- Top cover, work surface and push handle of a 200 kg theatre cart.
- Datum: the robot arm's axis on the flat metal plate under the deck, 802 mm above the floor; x runs toward the operator.
- The arm's base is 130 mm across at the plate and 120 at the top. The complete arm is lowered in from above; its turret, 176 mm across, turns 195 mm over the plate.
- A 54 mm monitor socket at x = 356 and a 45 mm strut pedestal at (-50, -124), 194 mm high, also stand on the plate. Soft rings seal all three, and stand 1.5 mm over the deck.
- M5 screws come up through the plate at x = 20, 210 and 400, y = ±198, into threaded inserts in the deck's floor, 6 mm across and 5 mm long.
- A 216 by 320 mm silicone pad lies centred at x = 513 and takes 100 N.
- About 150 N of push at the handle, which may reach x = 900.
- The cart's buttons, the emergency stop among them, lie under the deck's overhang at x = 595, 30 mm below the plate's top, and need room for a hand.
- Spills and disinfectant; 60 a year, little money for tooling.

One hollow shell can be cover, work surface and handle together. Rotational moulding makes it with a single low-cost tool, and PA6 is tough enough for a handle. The wall is 5 mm and the edges have 10 mm radii.

A 530 by 356 mm opening is routed underneath, so arm, monitor socket and pedestal all stand on metal and put no load on the plastic. The arm's hole is 133 mm because the 130 mm foot has to pass. A hump lifts the arm's and the strut's openings 23 mm over the work surface, so spills run away from them. It ends 189 mm over the plate, 6 mm under the turret. The arm's ring takes 1.5 mm of that, a rotational moulding can come out 1% high, which is 1.9 mm on 189, and PA6 swells by about 0.7% in moist air, another 1.3 mm. That leaves 1.3 mm. With a gap of only 3 mm, nearly 2 mm would be missing, and the turret could rub.

The handle is a bar about 42 by 45 mm behind a 72 by 312 mm opening, and ends at x = 800. The nylon shrinks tight onto the core that forms the opening, and would hold an upright one fast. So the sides have 2° of draft: the opening is about 3.5 mm smaller each way at the bottom, and the core draws out upward. The pad lies in a 1.5 mm recess, which leaves 3.5 mm of skin below it. That will give under 100 N and needs a test.

The part in CadQuery (millimetres):

```python
"""Deck. z counts from the floor, with the plate's top at 802, and the arm's axis stands at x = -270: add 270 to x for the brief's."""

import math
import cadquery as cq

SIDES = (-1, 1)


def oblong(across, along, radius, centre=(0, 0), inset=0.0):
    """A rounded rectangle, or its parallel outline that far inside."""
    return (
        cq.Sketch()
        .push([centre])
        .rect(across - 2 * inset, along - 2 * inset)
        .reset()
        .vertices()
        .fillet(radius - inset)
    )


def mirrored(half):
    """The corners of an outline that is symmetric about its first axis, from those of its lower half."""
    return [*half, *((c[0], -c[1], *c[2:]) for c in reversed(half))]


ARM_X = -270
PLATE_TOP = 802
BASE_D = (130, 120)
DECK_TOP, HUMP_TOP, DECK_WALL, DECK_EDGE = 968, 991, 5, 10  # the hump ends 6 under the turret
DECK_PLAN = mirrored([(-384, -238, 62), (250, -238, 600), (530, -208, 42)])
DECK_SIDE = [(-400, PLATE_TOP), (243, PLATE_TOP, 16), (284, 905, 62), (560, 927), (560, DECK_TOP), (-400, DECK_TOP)]
HANDLE_HOLE, HUMP_PLAN = (72, 312, 22, (453, 0)), (440, 350, 45, (-149, 0))
HUMP_COVE, HUMP_SEAM = 4.5, (-55, 2, 0.5)  # the seam: x, width, depth
HANDLE_DRAFT = 2  # degrees: the handle's opening narrows downward, so that its core draws out upward
HUMP_SIDE = [(-400, 900), (90, 900), (90, 953), (-90, HUMP_TOP, 200), (-400, HUMP_TOP)]
DECK_WINDOW, DECK_SCREWS = (530, 356, 30, (-99, 0)), [(x, side * 198) for side in SIDES for x in (-250, -60, 130)]
WORK_PAD, PAD_SUNK = (216, 320, 12, (243, 0)), 1.5
MONITOR_POST = (86, 0)
SOCKET_D = 54
STRUT_AT = (-320, -124)
STRUT_PEDESTAL = (45, 194)
DECK_HOLES = {
    "Arm": ((ARM_X, 0), HUMP_TOP, BASE_D[1], BASE_D[0] + 3),
    "Monitor": (MONITOR_POST, DECK_TOP, SOCKET_D, SOCKET_D + 6),
    "Strut": (STRUT_AT, HUMP_TOP, STRUT_PEDESTAL[0], STRUT_PEDESTAL[0] + 6),
}


def outline(corners):
    """A sketch through corners (u, v) or (u, v, radius)."""
    sketch = cq.Sketch().face(cq.Wire.makePolygon([cq.Vector(*c[:2]) for c in corners], close=True))
    for u, v, radius in (c for c in corners if len(c) > 2):
        sketch = sketch.reset().vertices(cq.selectors.NearestToPointSelector((u, v, 0))).fillet(radius)
    return sketch.reset()


def level(z):
    return cq.Workplane("XY", origin=(0, 0, z))


def side_profile(corners):
    """A side view's outline, extruded across the whole width."""
    return cq.Workplane("XZ", origin=(0, 300, 0)).placeSketch(outline(corners)).extrude(600)


def deck_skin():
    hump = (
        level(900)
        .placeSketch(oblong(*HUMP_PLAN))
        .extrude(HUMP_TOP + 5 - 900)
        .intersect(side_profile(HUMP_SIDE))
    )
    # the rim, without the lines that cross the top from side to side
    hump = (
        hump.edges()
        .filter(lambda edge: edge.BoundingBox().zmin > 910 and edge.Length() < HUMP_PLAN[1] - 1)
        .fillet(DECK_EDGE)
    )

    low, high = 900, DECK_TOP + 5
    slope = math.tan(math.radians(HANDLE_DRAFT))
    opening = (
        level(low)
        .placeSketch(
            oblong(*HANDLE_HOLE, inset=(DECK_TOP - low) * slope),
            oblong(*HANDLE_HOLE, inset=(DECK_TOP - high) * slope).moved(cq.Location(cq.Vector(0, 0, high - low))),
        )
        .loft(ruled=True)
    )
    skin = (
        level(PLATE_TOP - 5)
        .placeSketch(outline(DECK_PLAN))
        .extrude(DECK_TOP - PLATE_TOP + 10)
        .intersect(side_profile(DECK_SIDE))
        .cut(opening)
    )
    skin = (
        skin.faces()
        .filter(lambda face: abs(face.normalAt().z) < 0.05)  # with the opening's drafted sides
        .edges()
        .filter(lambda edge: abs(edge.tangentAt(0.5).z) < 0.99)
        .fillet(DECK_EDGE)
    )

    skin = skin.union(hump)
    top = skin.faces("+Z").faces("<Z").val()
    foot = max(top.innerWires(), key=lambda wire: wire.Length())
    return skin.newObject(foot.Edges()).fillet(HUMP_COVE)


def hump_seam():
    """The seam that crosses the hump."""
    (x, wide, deep), (foot, crest) = HUMP_SEAM, HUMP_SIDE[2:4]
    top = crest[1] + (x - crest[0]) * (foot[1] - crest[1]) / (foot[0] - crest[0]) - deep
    half, low = HUMP_PLAN[1] / 2 - deep, DECK_TOP + HUMP_COVE + 1
    radius = DECK_EDGE - deep
    return (
        cq.Workplane("YZ", origin=(x - wide / 2, 0, 0))
        .moveTo(half, low)
        .lineTo(half + 3, low)
        .lineTo(half + 3, top + 3)
        .lineTo(-half - 3, top + 3)
        .lineTo(-half - 3, low)
        .lineTo(-half, low)
        .lineTo(-half, top - radius)
        .tangentArcPoint((-half + radius, top), relative=False)
        .lineTo(half - radius, top)
        .tangentArcPoint((half, top - radius), relative=False)
        .close()
        .extrude(wide)
    )


def deck_moulding():
    return deck_skin().solids().shell(-DECK_WALL).cut(hump_seam())


def make_deck():
    deck = (
        deck_moulding()
        .cut(level(PLATE_TOP - 1).placeSketch(oblong(*DECK_WINDOW)).extrude(DECK_WALL + 4))
        .cut(level(PLATE_TOP - 1).pushPoints(DECK_SCREWS).circle(6 / 2).extrude(DECK_WALL + 2))
    )
    for spot, z, shaft, hole in DECK_HOLES.values():
        deck = deck.cut(level(z).pushPoints([spot]).circle(hole / 2).extrude(-(DECK_WALL + 1)))
    return deck.cut(level(DECK_TOP).placeSketch(oblong(*WORK_PAD, inset=-0.3)).extrude(-PAD_SUNK))


result = make_deck()
```
